The battery box of a walker needs its front cover. The deep tray behind it holds all the batteries and wiring, and the cover should come away alone.

Depths are from the tray's back. The tray's outline is 350 × 115 mm with 6 mm corners, and its rim is at 56 mm. A locating lip stands 1.5 mm higher, 2.5 mm inside the outline. Four pillars end at 57.5 mm, at ±167 and ±40 mm from centre. Through each comes a 3.5 × 16 mm tapping screw from behind, its head seated at 53 mm. The contents reach 65 mm within 42 mm of the long centre line.

It gets knocks and wet wiping, but carries nothing. No moulds: we build 50 a year.

With no mould to pay for, the cover is printed in PA12 powder and painted, because the bare printed surface soaks up water.

It is a shallow lid from the rim at 56 mm to a front face at 72 mm. With a 2.2 mm wall, nearly 5 mm stays free over the contents. The same wall leaves 0.3 mm of play round the tray's lip, which locates the cover.

The screws come from behind, so the front has no holes to let water in. Four 8 mm bosses reach down to the tray's pillars. Their 2.8 mm pilot holes are 12.5 mm deep and end at 70 mm. The screws' tips reach 69 mm, and 2 mm of skin remains in front of the hole.

The long front edges have a 12 mm bevel, and the face has a shallow 322 × 50 mm recess.

The model, in CadQuery:

```python
"""Pack cover."""

import cadquery as cq

SEAM_DEPTH = 0.6
PACK = (350, 115, 72)
PACK_BEVEL = 12
PACK_WALL = 2.2
PACK_SEAM = 56
PACK_SCREWS = (167, 40)


def grid(half_x, half_y):
    return [(x * half_x, y * half_y) for x in (-1, 1) for y in (-1, 1)]


LIP_H = 1.5


def lid(skin, room, screws, foot, boss_d, pilot):
    """A cover, with bosses for its screws that end at z = foot; pilot: the diameter and depth of their blind holes."""
    feet = cq.Workplane("XY").workplane(offset=foot).pushPoints(screws)
    bosses = feet.circle(boss_d / 2).extrude(skin.val().BoundingBox().zlen).intersect(room)
    holes = feet.circle(pilot[0] / 2).extrude(pilot[1])
    return skin.cut(room).union(bosses).cut(holes)


def pack_body(wall):
    length, height, depth = PACK
    half, bevel = height / 2 - wall, PACK_BEVEL - 0.6 * wall
    section = (
        cq.Workplane("YZ")
        .polyline([
            (-half - 1, 0),
            (half + 1, 0),
            (half + 1, depth - wall - bevel - 1),
            (half - bevel - 1, depth - wall + 1),
            (1 + bevel - half, depth - wall + 1),
            (-half - 1, depth - wall - bevel - 1),
        ])
        .close()
        .extrude(length, both=True)
    )
    return (
        cq.Workplane("XY")
        .workplane(offset=PACK_SEAM)
        .rect(length - 2 * wall, height - 2 * wall)
        .extrude(depth - PACK_SEAM - wall)
        .edges("|Z")
        .fillet(6 - wall)
        .intersect(section)
    )


length, _, depth = PACK
recess = (
    cq.Workplane("XY")
    .workplane(offset=depth)
    .rect(length - 28, 50)
    .extrude(-SEAM_DEPTH)
    .edges("|Z")
    .fillet(4)
)

result = lid(
    pack_body(0), pack_body(PACK_WALL), grid(*PACK_SCREWS), PACK_SEAM + LIP_H, 8, (2.8, 12.5)
).cut(recess)
```
